This plate closes a vacuum chamber of a solar module laminator from above and backs its silicone diaphragm, 4 mm thick and 2,870 x 8,970 with corners of 40, which may lie flat on it but must not shut off the air. From the plate's middle, six ribs with feet 220 wide stand across its top, between side plates at x = ±1,412.5, at y = ±622.5, ±1,867.5 and ±3,112.5, the one at +622.5 being an air manifold with nine holes at a pitch of 300; below, 80 M10 screws at 300 draw up a clamp frame 60 wide and 2,920 x 9,020 outside, 15 inside its outer edge, and a silicone cord of 10 seals against the diaphragm. Outside air presses with 0.1 MPa, the plate can reach 180 °C and meets acetic acid fumes, and we need 360 a year.

The plate has to seal a sheet, let air out from behind it and bear the atmosphere.

- **Making:** S355 plate, flame-cut and milled. The sealing side is finished after the ribs are welded on and the lid is stress relieved, so that welding can't warp it.
- **Thickness:** 30, or 26 inside the rebate. The longest free strip, 1,227 from end rib to clamp frame, bears 0.1 x 1,227² / 8 x 6 / 26² = 167 MPa.
- **Rebate:** 4 deep, as thick as the diaphragm. The clamp frame stops on the steel rim, 25 wide, so the rim sets the squeeze.
- **Seal:** a groove 12 wide and 8 deep squeezes the cord 20%. Inside it a rib 0.6 high grips the sheet by 15% against being drawn in.
- **Air:** nine grooves, 6 wide and 8 deep, run 8,804 along the plate. The ports of 20 stop 6 short of the face and open only into these grooves, which the sheet can't shut.

The part in build123d (millimetres):

```python
"""Lid plate. The sucked-up diaphragm lies flat on it. The ports stop short of the face and open only into narrow grooves, which the sheet can't shut."""

from build123d import *

SIDES = (1, -1)
BAY = 1245  # pitch of the lid's ribs
RIB_YS = [(k - 2.5) * BAY for k in range(6)]
PLATEN_W = 2900
PLATEN_L = 9000
SUCTION_D = 20
SUCTION_PITCH = 300
GROOVE = 6
GROOVE_DEPTH = 8
CLAMP_BAR_W = 50
CLAMP_HEEL = 10
DIAPHRAGM_T = 4
LID_W, LID_L = PLATEN_W + 2 * CLAMP_HEEL, PLATEN_L + 2 * CLAMP_HEEL
LID_T, LID_RIM, AIR_GROOVE_DEPTH, AIR_GROOVE_IN = 30, 25, 3, 85
LID_PORTS = 9
MANIFOLD_Y = RIB_YS[3]
GRIP_W, GRIP_H, GRIP_IN = 8, 0.6, 13  # a rib inside the seal squeezes the diaphragm 15%: it holds 9 N/mm against a pull of 3
LID_GROOVE_W = 12
LID_GROOVE_DEPTH = 8
SEAL_CORNER = 40
CLAMP_PITCH = 300
CLAMP_SCREW_IN = 15
CLAMP_HOLE = 14
CLAMP_XS, CLAMP_YS = ([(k + 0.5) * CLAMP_PITCH for k in range(-half, half)] for half in (5, 15))
CLAMP_SCREWS = ([(side * (LID_W / 2 - CLAMP_SCREW_IN), y) for side in SIDES for y in CLAMP_YS]
                + [(x, end * (LID_L / 2 - CLAMP_SCREW_IN)) for end in SIDES for x in CLAMP_XS])
CUT = Mode.SUBTRACT


def span(size, middle=0):
    return middle - size / 2, middle + size / 2


def block(xs, ys, zs, mode=Mode.ADD):
    """A box between two values on each axis."""
    with Locations(tuple(sum(ends) / 2 for ends in (xs, ys, zs))):
        Box(*(abs(b - a) for a, b in (xs, ys, zs)), mode=mode)


def track_size(grow, inset=0):
    """Width, length and corner radius of a line that runs round the chamber, inside that of its seals."""
    across = grow - 2 * inset - CLAMP_BAR_W
    return PLATEN_W + across, PLATEN_L + across, SEAL_CORNER - min(inset, GRIP_IN) + grow / 2


LID_GROOVE_L = track_size(4 * GROOVE, AIR_GROOVE_IN)[1]


def seal_track(width, zs, mode=Mode.ADD, at=(0, 0), inset=0):
    with BuildSketch(Plane.XY.offset(zs[0])) as track:
        with Locations(at):
            for grow, how in ((width, Mode.ADD), (-width, CUT)):
                RectangleRounded(*track_size(grow, inset), mode=how)
    extrude(track.sketch, zs[1] - zs[0], mode=mode)


def make_diaphragm():
    with BuildPart() as sheet:
        with BuildSketch():
            RectangleRounded(LID_W - 2 * LID_RIM, LID_L - 2 * LID_RIM, SEAL_CORNER)
        extrude(amount=DIAPHRAGM_T)
    return sheet.part


with BuildPart() as lid:
    block(span(LID_W), span(LID_L), (0, LID_T))
    add(make_diaphragm(), mode=CUT)  # the rim round it stops the clamp frame
    seal_track(GRIP_W, (DIAPHRAGM_T - GRIP_H, DIAPHRAGM_T), inset=GRIP_IN)
    seal_track(LID_GROOVE_W, (0, DIAPHRAGM_T + LID_GROOVE_DEPTH), CUT)
    seal_track(GROOVE, (0, DIAPHRAGM_T + AIR_GROOVE_DEPTH), CUT, inset=AIR_GROOVE_IN)
    with BuildSketch():
        with GridLocations(SUCTION_PITCH, 0, LID_PORTS, 1):
            SlotOverall(LID_GROOVE_L, GROOVE, rotation=90)
    extrude(amount=DIAPHRAGM_T + GROOVE_DEPTH, mode=CUT)
    with BuildSketch(Plane((0, MANIFOLD_Y, DIAPHRAGM_T + GROOVE))):
        with GridLocations(SUCTION_PITCH, 0, LID_PORTS, 1):
            Circle(SUCTION_D / 2)
    extrude(amount=LID_T, mode=CUT)
    with Locations(*CLAMP_SCREWS):
        Hole(CLAMP_HOLE / 2)

result = lid.part
```
